This lid closes the battery opening on top of a survey drone's pod and lies flush with a 1.2 mm skin; measured from the aircraft's centre (x left, y aft, z up), the opening runs from y −134 to 100 on the centre line and to x ±74, with 10 mm corners. It is held by two M3 thumb screws at x ±21, y −125, on 24 × 11 mm retainer plates, and by two 8 × 3 mm magnets at x ±15, y 91, whose mating faces lie at z 37; it carries a satellite antenna with an M8 stud that must stand level at y −92, and a 33.4 × 17.4 mm plug handle, with a brim that stands out 3 mm all round and 0.5 mm above the lid, drops through it at y 39 to a socket whose top is at z 10. Suction in cruise lifts it with about 4 N, rain falls on it, and 150 are needed a year.

The lid has to follow a double-curved skin and also carry magnets, an antenna and a guide for the plug. A formed sheet would give the curve but none of the rest, and a mould does not pay at 150 a year. I sinter it in PA12 and paint it.

The wall is 1.2 mm, like the skin round it, with a 0.4 mm gap at the seam. The latch plates get flat seats. The antenna gets a level pad 28 mm across with an 8.4 mm hole. The magnets are glued into 8.35 mm pockets in two bosses.

A hand cannot see the socket from above, so a 1.2 mm wall round the plug's hole reaches down to z 20, 10 mm above the socket, and leads the plug in. The hole leaves 0.5 mm on each side of the handle. The handle's brim reaches 2.5 mm past the hole's edge and turns falling rain away, but it is no seal. With the plug out, the hole stands open above the socket and must be covered in rain.

The part in build123d (millimetres):

```python
"""Battery hatch."""

import functools
from build123d import *

GLUE, SEAM, SEAM_GAP = 0.15, 0.1, 0.4  # bond line; half the joint between two shells; gap round a hatch
M3_CLEAR = 3.4
SINTERED_FIT = 0.35
SIDES = (1, -1)                        # left and right, or upper and lower
UP = (Align.CENTER, Align.CENTER, Align.MIN)
ROOT_X, ROOT_LE, ROOT_CHORD = 185, -116, 235
TIP_X, TIP_LE, TIP_CHORD = 1143, 190, 118
CHORD_STEPS = (0, 0, 5, 15, 30, 47, 64, 79, 90, 97, 100)
FOIL = {1: (1.1, 3.0, 4.6, 5.4, 4.8, 3.5, 1.8, 0.5, 0.1), -1: (1.1, 2.4, 3.2, 3.5, 3.4, 2.9, 2.4, 1.7, 0.6)}
WALL = 1.2
POD_ROWS = [
    (0, -364, 274, 15, (-8, 9, 34, 54, 55, 49, 35, 24, 33), (23, 38, 56, 65, 64, 59, 44, 23, 33)),
    (16, -358, 268, 15, (-8, 10, 34, 53, 55, 49, 36, 23, 31), (23, 38, 56, 65, 64, 58, 45, 23, 31)),
    (32, -341, 231, 15, (-7, 10, 33, 51, 52, 48, 37, 21, 16), (23, 37, 54, 63, 62, 57, 47, 25, 16)),
    (48, -314, 203, 14, (-5, 12, 33, 48, 48, 45, 34, 18, 7), (22, 36, 52, 58, 58, 55, 45, 22, 6)),
    (62, -278, 185, 11, (-2, 15, 33, 43, 42, 39, 25, 11, 4), (21, 36, 49, 53, 53, 50, 35, 12, 3)),
    (75, -235, 170, 8, (-1, 14, 28, 34, 34, 29, 15, 6, 2), (16, 30, 40, 42, 42, 37, 20, 6, 2)),
    (90, -191, 154, 4, (0, 9, 20, 25, 24, 18, 9, 4, 1), (9, 16, 23, 26, 26, 20, 9, 4, 1)),
    (108, -161, 138, 2, (2, 8, 15, 17, 16, 11, 6, 3, 1), (5, 9, 13, 14, 14, 11, 6, 3, 1)),
    (132, -137, 121, 0, (3, 7, 12, 13, 12, 9, 5, 2, 1), (3, 6, 8, 9, 9, 7, 5, 3, 1))]
BLEND_END = (166, -122, 238)  # x, leading edge and chord where the blend has become the wing's section
TAIL_HATCH, TAIL_HATCH_Y = (48, 88), 136  # in the belly
LATCHES, LATCH_BASE = [(s * 21, -125) for s in SIDES], (24, 11, 1.5)
MAGNET, MAGNETS, MAGNET_Z = (8, 3), [(s * 15, 91) for s in SIDES], 37
GNSS_Y = -92
GNSS_SEAT = (52.5, 55.7)
SOCKET = (30, 14, 24)
ARMING_Y = 39
HANDLE_WALL = 1.5
HANDLE_PLAY = 0.5
WELL_Z = 20


def fair(points, t):
    """The point at t (0 to 1) on the cubic B-spline over these control points."""
    n = len(points)
    knots = [min(max((i - 3) / (n - 3), 0), 1) for i in range(n + 4)]
    k = min(max(int(t * (n - 3)), 0), n - 4)
    run = list(points[k:k + 4])
    for r in (1, 2, 3):
        for j in range(3, r - 1, -1):
            a = (t - knots[j + k]) / (knots[j + k + 4 - r] - knots[j + k])
            run[j] = tuple(p + (q - p) * a for p, q in zip(run[j - 1], run[j]))
    return run[3]


def row(x, le, te, droop, heights, side):
    """Control points of the upper or lower half of the section at x."""
    return [(x, le + (te - le) * s / 100, z + side * SEAM) for s, z in zip(CHORD_STEPS, (-droop, *(side * h for h in heights), 0))]


def foil_row(x, le, chord, side):
    return row(x, le, le + chord, 0, [h * chord / 100 for h in FOIL[side]], side)


@functools.cache
def pod(u, side):
    """The pod's section at u, which runs from the right wing root (0) to the left one (1)."""
    half = [row(*r[:4], r[4 + (side < 0)], side) for r in POD_ROWS] + [foil_row(*BLEND_END, side), foil_row(ROOT_X, ROOT_LE, ROOT_CHORD, side)]
    return [fair(column, u) for column in zip(*([[(-x, y, z) for x, y, z in r] for r in half[:0:-1]] + half))]


def wing(u, side):
    """The left wing's section at u, from the root (0) to the tip (1)."""
    return foil_row(ROOT_X + (TIP_X - ROOT_X) * u, ROOT_LE + (TIP_LE - ROOT_LE) * u, ROOT_CHORD + (TIP_CHORD - ROOT_CHORD) * u, side)


def span_part(x):
    return (x - ROOT_X) / (TIP_X - ROOT_X)


def on_skin(lines, u, v, side, out):
    """A point that lies `out` outside the skin's inner face; v runs from the leading edge (0) to the trailing edge (1)."""
    at = lambda u, v: Vector(fair(lines(u, side), v))
    normal = (at(u + 1e-4, v) - at(u - 1e-4, v)).cross(at(u, v + 1e-4) - at(u, v - 1e-4)) * side
    flat = lines is wing or not 0 < u < 1
    return at(u, v) + Vector(0 if flat else normal.X, normal.Y, normal.Z).normalized() * out


def solve(rising, value):
    low, high = 0.0, 1.0
    for _ in range(30):
        low, high = ((low + high) / 2, high) if rising((low + high) / 2) < value else (low, (low + high) / 2)
    return low


def seat(lines, x, y, side, out):
    """The plane that touches the skin over or under x, y; its z points outward."""
    u = solve(lambda u: lines(u, side)[0][0], x)
    v = solve(lambda v: fair(lines(u, side), v)[1], y)
    normal = on_skin(lines, u, v, side, 1) - on_skin(lines, u, v, side, 0)
    return Plane(on_skin(lines, u, v, side, out), x_dir=Vector(0, 1, 0).cross(normal), z_dir=normal)


def curve(lines, u, side, out, first=0.0, last=1.0):
    at = lambda k: on_skin(lines, u, first + (last - first) * k / 24, side, out)
    return Edge.make_spline([at(k) for k in range(25)], [(at(k + 0.01) - at(k - 0.01)) * 50 for k in (0, 24)], parameters=list(range(25)), scale=False)


def stations(lines):
    if lines is wing:
        return [span_part(ROOT_X + 0.3 + (TIP_X - ROOT_X - 0.6) * k / 24) for k in range(25)]
    half = [k / 36 for k in (0, 0.25, 0.6, 1, 1.5, *range(2, 18))]
    return [*half, 0.5, *(1 - u for u in half[::-1])]


def closed(a, b):
    """Two curves that run the same way, joined at both ends."""
    return Wire([a, Edge.make_line(a @ 1, b @ 1), b, Edge.make_line(b @ 0, a @ 0)])


def aft_of(lines, u, side):
    """The level direction square to the trailing edge."""
    run = on_skin(lines, u + 1e-3, 1, side, 0) - on_skin(lines, u, 1, side, 0)
    return run.cross(Vector(0, 0, -1)).normalized() if lines is pod and 0 < u < 1 else Vector(0, 1, 0)


def roll_over(lines, u, side, wall):
    """The skin's outer face where it turns down round the trailing edge."""
    end, top = on_skin(lines, u, 1, side, 0), on_skin(lines, u, 1, side, wall)
    rim = end + aft_of(lines, u, side) * wall
    return Edge.make_spline([top, end + (top + rim - end * 2).normalized() * wall, rim], parameters=[0, 1, 2])


@functools.cache
def half_shell(lines, side, wall):
    """The upper or lower skin."""
    sections = []
    for u in stations(lines):
        inner, outer, turn = curve(lines, u, side, 0), curve(lines, u, side, wall), roll_over(lines, u, side, wall)
        sections.append(Wire([outer, turn, Edge.make_line(turn @ 1, inner @ 1), inner, Edge.make_line(inner @ 0, outer @ 0)]))
    return Solid.make_loft(sections)


@functools.cache
def room(lines, out=-GLUE, first=0.015, last=0.94):
    """What the two skins enclose, less the bond line: ribs, frames and pads are cut to it."""
    places = stations(pod) if lines is pod else [k / 24 for k in range(25)]
    return Solid.make_loft([closed(*(curve(lines, u, side, out, first, last) for side in SIDES)) for u in places])


def opening(y, width, length, corner=2.5):
    """An opening on the centre line, in plan."""
    with BuildSketch() as plan:
        with Locations((0, y)):
            RectangleRounded(width, length, corner)
    return plan.sketch


def hatch_outline(name, grow=0.0):
    """The seam round the "nose", "battery" or "tail" hatch, in plan."""
    if name == "tail":
        return opening(TAIL_HATCH_Y, *(size + 2 * grow for size in TAIL_HATCH), 8 + grow)
    front, corners, side, back, radii = {
        "nose": (-338, ((34, -323), (66, -161)), (58, -245), -155, (30, 24)),
        "battery": (-134, ((73, -119), (72, 105)), (74, -10), 100, (10, 10))}[name]
    across = lambda p: (-p[0], p[1])
    with BuildSketch() as outline:
        with BuildLine():
            ThreePointArc(across(corners[0]), (0, front), corners[0])
            ThreePointArc(corners[0], side, corners[1])
            ThreePointArc(corners[1], (0, back), across(corners[1]))
            ThreePointArc(across(corners[1]), across(side), across(corners[0]))
        make_face()
        fillet(outline.vertices().filter_by_position(Axis.Y, corners[0][1] - 1, corners[0][1] + 1), radii[0])
        fillet(outline.vertices().filter_by_position(Axis.Y, corners[1][1] - 0.1, corners[1][1] + 0.1), radii[1])
        if grow:
            offset(amount=grow)
    return outline.sketch


HANDLE = tuple(size + SINTERED_FIT + 2 * HANDLE_WALL for size in SOCKET[:2])


def handle_outline(grow=0.0):
    return opening(ARMING_Y, *(size + 2 * grow for size in HANDLE), 2.5 + grow)


with BuildPart() as hatch:
    add(half_shell(pod, 1, WALL))
    extrude(hatch_outline("battery", -SEAM_GAP), 80, both=True, mode=Mode.INTERSECT)
    with BuildSketch(*(seat(pod, *at, 1, WALL + GLUE) for at in LATCHES)):  # flat seats for the latches
        SlotOverall(*LATCH_BASE[:2])
    extrude(amount=-WALL + 0.1)
    with Locations(*(seat(pod, *at, 1, 0) for at in LATCHES)):
        Cylinder(M3_CLEAR / 2, 8, mode=Mode.SUBTRACT)
    with Locations((0, GNSS_Y, GNSS_SEAT[0])):  # level seat for the satellite antenna
        Cylinder(14, GNSS_SEAT[1] - GNSS_SEAT[0], align=UP)
        Hole(8.4 / 2)
    with Locations(*((*at, MAGNET_Z + 0.1) for at in MAGNETS)):
        Cylinder(MAGNET[0] / 2 + 1.3, 5.1, align=UP)
        Cylinder((MAGNET[0] + SINTERED_FIT) / 2, MAGNET[1] - 0.1, align=UP, mode=Mode.SUBTRACT)
    with BuildPart():  # the well that leads the arming plug down to its socket
        with BuildSketch(Plane.XY.offset(WELL_Z)):
            add(handle_outline(HANDLE_PLAY + WALL))
        extrude(amount=40)
        add(room(pod, WALL / 2), mode=Mode.INTERSECT)
    extrude(handle_outline(HANDLE_PLAY), 80, mode=Mode.SUBTRACT)

result = hatch.part
```
